- Supports the front end of a pipe whose nozzles flush a drum screen.
- Distances run sideways from the machine's centre line. An upright leg of 50 mm square tube, corner radius 4 mm, has its inner face at 495 mm. The arm reaches inward from there, centred on the leg. A separate 2 mm cap, 40 mm square, is welded on its free end and keeps spray and feathers out.
- The pipe, 26.9 mm in diameter, crosses the arm at right angles at 257 mm and rests on top of it. A clip 43 mm wide straddles the pipe and stands on the arm.
- The nozzles point at the drum, and their tips lie at 198 mm. Their flat fans open 120° along the pipe from there, so nothing may reach past the tips.
- Load: 250 N downward at the pipe, mostly a hand leaning on the valve at its end.
- Leg and pipe are 304 stainless; spray and feathers are everywhere.
- 40 a year, one to a machine.

This is a short cantilever in the spray, so I want a smooth closed section: 40 × 40 × 2 mm tube in 304, sawn to 280 mm and welded to the leg.

At the leg the stress is 250 N × 238 mm / 3,470 mm³ = 17 MPa, far below yield. The 40 mm width suits the joint: the leg's face is flat over 42 mm between its corner radii, so the whole end of the arm lies on flat metal.

The length follows from the clip and the spray. The arm ends 215 mm from the centre line, 42 mm past the pipe's axis. The clip then stands wholly on it with 20 mm to spare, and the end, with its 2 mm cap, stays 15 mm behind the nozzle tips, out of the fans.

Both ends are square, and the flat top gives the pipe and the clip's feet a level seat.

CAD program (CadQuery, mm):

```python
"""Spray bar arm, along z: its free end, 215 mm from the machine's centre line, is z = 0, and the leg is at z = 280."""

import cadquery as cq

STAY = 40  # width and height of the arm's square tube
TUBE_WALL, TUBE_R = 2, 4
HALF = 495  # from the machine's centre line to the leg's inner face
SPRAY_ARM_X = 215
length = HALF - SPRAY_ARM_X
wide = STAY
high = STAY

bore = (
    cq.Workplane("XY")
    .rect(wide - 2 * TUBE_WALL, high - 2 * TUBE_WALL)
    .extrude(length)
    .edges("|Z")
    .fillet(TUBE_R - TUBE_WALL)
)
tube = (
    cq.Workplane("XY")
    .rect(wide, high)
    .extrude(length)
    .edges("|Z")
    .fillet(TUBE_R)
    .cut(bore)
)

result = tube
```
